Design the coupling piece that carries a pinion on a reducer's output. It also has to shut in the reducer's grease, which reaches the output face. Yearly need: 100.

Distances are from that face. The output is 160 mm across, with a 62 mm pilot bore 8 deep and twelve M8 threads, 20 deep, on 139. The pinion's rear face must sit at 28 mm. Its hub is 116 mm across, with a 35 mm spigot 6 long, and six M12 screws on 72 stand 14 mm out of its rear face. Its teeth, 150 mm across the tips, begin 6 mm ahead of that face.

The drive gives 411 N m steadily and up to 690 N m at peak, with up to 10 kN sideways at the teeth. The pinion will be changed in service without draining the reducer. Everything must pass a 190 mm bore.

Two bolt circles don't fit on one flat disc here, because the M8 heads would lie under the pinion. So the flange is stepped. A 158 mm rim, 14 thick, takes the twelve M8 screws on 139. Their heads end at 22 mm, below the pinion's rear face. A 116 mm hub rises to 28 mm and seats the pinion.

It is turned from C45, so the 62 mm pilot and the 35 mm socket run true to each other. The socket is 8 deep for the 6 mm spigot, so the faces meet first.

To keep the grease in, nothing inside the seal goes right through. An O-ring groove, 115 mm inside and 2.3 deep, lies within the M8 circle. The six M12 threads are blind, 17 deep, with nearly 4 mm of steel below the drill's point.

Friction carries the torque: six M12 at 40 kN give 6 × 40 × 0.15 × 36 mm = 1.3 kN m, against 690 N m.

CAD program (CadQuery, mm):

```python
"""Output flange."""

import math
import cadquery as cq

pilot_play = 0.04
output_pilot = 62
output_pcd = 139
output_screws = 12
flange_d, flange_rim_t, flange_t = 158, 14, 28  # the output flange shuts the reducer's grease in and carries the pinion
flange_ring_d, flange_groove_w = 115, 4  # its O-ring
pinion_hub_d = 116
pinion_pilot = 35
pinion_pilot_h = 6
pinion_pcd = 72
pinion_screws = 6
gland_h = 2.3
PITCH = {3: 0.5, 4: 0.7, 5: 0.8, 6: 1, 8: 1.25, 10: 1.5, 12: 1.75, 14: 2, 16: 2, 20: 2.5}
CLEAR = {3: 3.4, 4: 4.5, 5: 5.5, 6: 6.6, 8: 9, 10: 11}
DRILL_POINT = 140


def polar(radius, angle):
    return radius * math.cos(math.radians(angle)), radius * math.sin(math.radians(angle))


def circle_of(diameter, count, start=0.0, about=(0, 0)):
    """Evenly spaced points on a bolt circle."""
    points = [polar(diameter / 2, start + k * 360 / count) for k in range(count)]
    return [(about[0] + x, about[1] + y) for x, y in points]


output_holes = circle_of(output_pcd, output_screws)
pinion_holes = circle_of(pinion_pcd, pinion_screws)
blind_thread = {5: 11, 6: 12, 8: 18, 12: 17}  # depth of thread in blind holes


def turned(points):
    """A turned piece, from the (radius, z) corners of its half section."""
    return cq.Workplane("XZ").polyline(points).close().revolve(360, (0, 0), (0, 1))


def tapped_hole(d, depth):
    """A blind tapped hole down from z = 0: the thread, three pitches of core hole, and the drill's point."""
    core, floor = (d - PITCH[d]) / 2, depth + 3 * PITCH[d]
    point = core / math.tan(math.radians(DRILL_POINT / 2))
    return turned([(0, 0), (d / 2, 0), (d / 2, -depth), (core, -depth), (core, -floor), (0, -floor - point)])


pilot, r, hub, socket = (output_pilot - pilot_play) / 2, flange_d / 2, pinion_hub_d / 2, pinion_pilot / 2
flange = turned([(0, -pinion_pilot_h), (pilot - 1, -pinion_pilot_h), (pilot, 1 - pinion_pilot_h), (pilot, 0), (r, 0), (r, flange_rim_t - 1), (r - 1, flange_rim_t),
                 (hub, flange_rim_t), (hub, flange_t), (socket + 1, flange_t), (socket, flange_t - 1), (socket, flange_t - pinion_pilot_h - 2), (0, flange_t - pinion_pilot_h - 2)])
groove = cq.Workplane("XY").circle(flange_ring_d / 2 + flange_groove_w).circle(flange_ring_d / 2).extrude(gland_h)
flange = flange.cut(groove)

screw_holes = (
    cq.Workplane("XY", origin=(0, 0, -1))
    .pushPoints(output_holes)
    .circle(CLEAR[8] / 2)
    .extrude(flange_rim_t + 2)
)
flange = flange.cut(screw_holes)

pinion_thread = tapped_hole(12, blind_thread[12])
for x, y in pinion_holes:
    flange = flange.cut(pinion_thread.translate((x, y, flange_t)))

result = flange
```
